A pneumatic lift's column needs an upright behind its lower end. Datum: middle of the upright's lower front edge; x across, z up.

- It stands on a floor plate, whose three holes for M10 screws from below lie 10 mm behind the front face, at x = 0 and ±55.
- The column, 100 mm wide, lies on the front with its flat back. Its base has M8 threads at x = ±16, z = 18, to be reached from behind.
- Four clamps, 30 mm high and reaching out to x = ±75, hold the column with M8 screws from the front at x = ±63, z = 140 and 270.
- A 15 mm rib stands behind, on the centre line, with M8 threads at z = 60, 150 and 240.
- Also behind: a valve (M4 at x = 29, z = 239 and 261) and a junction box (M4 at x = -44, z = 68 and 182).
- The column tilts with 155 N m forward and 140 N m sideways.
- Dry hall; 20 a year.

Everything here bolts to a flat upright, so I mill a plain block of 6061, 150 × 290 × 20 mm. The width ends flush with the clamps and the height covers the upper pair, which reaches z = 285.

The thickness comes from the lower edge: an M10 thread in its middle leaves 5 mm on either side. Sideways, the block tips about its corner. If the far M10 screw took all 140 N m on its 130 mm lever, it would see 1.1 kN, which is little for M10.

The rib's screws enter from the front, where the column lies flat, so their heads sit in 9 mm counterbores. The column's two screws go in from behind, so it can be taken off while the upright stays. At x = ±16 their 13 mm heads clear the rib by 2 mm. The clamp threads go right through; valve and box get blind M4 threads.

The part in CadQuery (millimetres):

```python
"""Back plate. The origin lies 50 mm in front of the brief's datum, in the column's middle; y runs to the rear, so the front face is at y = 50.
clamp_zs, box_z and valve_z count from the floor plate's underside, foot_t below the datum."""

import cadquery as cq

SIDES = (1, -1)
PITCH = {4: 0.7, 10: 1.5}
CLEARANCE = {8: 9}
COUNTERBORE = {8: 15}
foot_t = 20
back_w, back_h, back_t = 150, 290, 20
clamp_x = 63
clamp_zs = (160, 290)
barrel_w = 100
cap_h = 36
half = barrel_w / 2
port_z = -cap_h / 2
box_x = -44
box_z = 145
valve_x = 47
valve_z = 270


def tapped(body, plane, points, size, depth):
    """Blind tapped holes along the plane's normal; the drill before the tap goes three pitches deeper."""
    pitch = PITCH[size]
    drill_d = round(size - pitch + 0.01, 1)
    return (
        body.copyWorkplane(plane)
        .pushPoints(points).circle(size / 2).cutBlind(depth)
        .copyWorkplane(plane)
        .pushPoints(points).circle(drill_d / 2).cutBlind(depth + 3 * pitch)
    )


back_y = half + back_t
back_screws = [(x, half + back_t / 2) for x in (-55, 0, 55)]
rib_screw_zs = (60, 150, 240)
column_screw_xs = (-16, 16)  # from behind, so that the column comes off while the upright stays

underside = cq.Workplane("XY")
front = cq.Workplane("XZ", origin=(0, half, 0))
rear = cq.Workplane("XZ", origin=(0, back_y, 0))

piece = (
    cq.Workplane("XY")
    .box(back_w, back_t, back_h, centered=(True, False, False))
    .translate((0, half, 0))
)

# foot
piece = tapped(piece, underside, back_screws, 10, 20)

# rib
piece = (
    piece.copyWorkplane(front)
    .pushPoints([(0, z) for z in rib_screw_zs])
    .cboreHole(CLEARANCE[8], COUNTERBORE[8], 9)
)

# clamp
piece = (
    piece.copyWorkplane(front)
    .pushPoints([(s * clamp_x, z - foot_t) for s in SIDES for z in clamp_zs])
    .hole(8)
)

# cap
piece = (
    piece.copyWorkplane(front)
    .pushPoints([(x, cap_h + port_z) for x in column_screw_xs])
    .hole(CLEARANCE[8])
)

# valve and box
valve_screws = [(valve_x - 18, valve_z - foot_t + s * 11) for s in SIDES]
box_screws = [(box_x, box_z - foot_t + s * 57) for s in SIDES]
piece = tapped(piece, rear, valve_screws + box_screws, 4, 12)

result = piece
```
